A navigation laser on the roof of a driverless truck has to look over the lowered mast, and this post holds it up between two square plates, the lower one's top face as datum and the upper one's underside 151 mm above it. Each plate has M8 bolts at the corners of a 100 mm square and a 20 mm hole in the middle for the laser's 8 mm cable, which must run inside the post. The head weighs about 2.5 kg, with its centre near 200 mm up, and mustn't sway enough to upset distances read at 30 m; 100 posts a year.

Stiffness and a way for the cable both point to a round tube. It is S235, 60 mm outside with a 3 mm wall, sawn square to 151 mm and ready to weld to both plates.

The 54 mm bore passes the cable easily, and the outside leaves room for spanners on the corner bolts, which stand 71 mm from the axis.

At a sideways jolt of 1 g the head pulls with 25 N, which makes 5 N·m at the foot. With a second moment of area of 219,000 mm⁴ the top leans by about 5,000 × 151 / (207,000 × 219,000) = 0.00002 rad. That shifts a reading at 30 m by about half a millimetre, so a heavier tube would bring nothing.

The model, in CadQuery:

```python
"""Pole."""

import cadquery as cq

CABINET_TOP = 2362
POLE_OD = 60
POLE_TOP = 2519
POLE_PLATE_T = 6

result = (
    cq.Workplane("XY")
    .circle(POLE_OD / 2)
    .circle((POLE_OD - 6) / 2)
    .extrude(POLE_TOP - CABINET_TOP - POLE_PLATE_T)
)
```
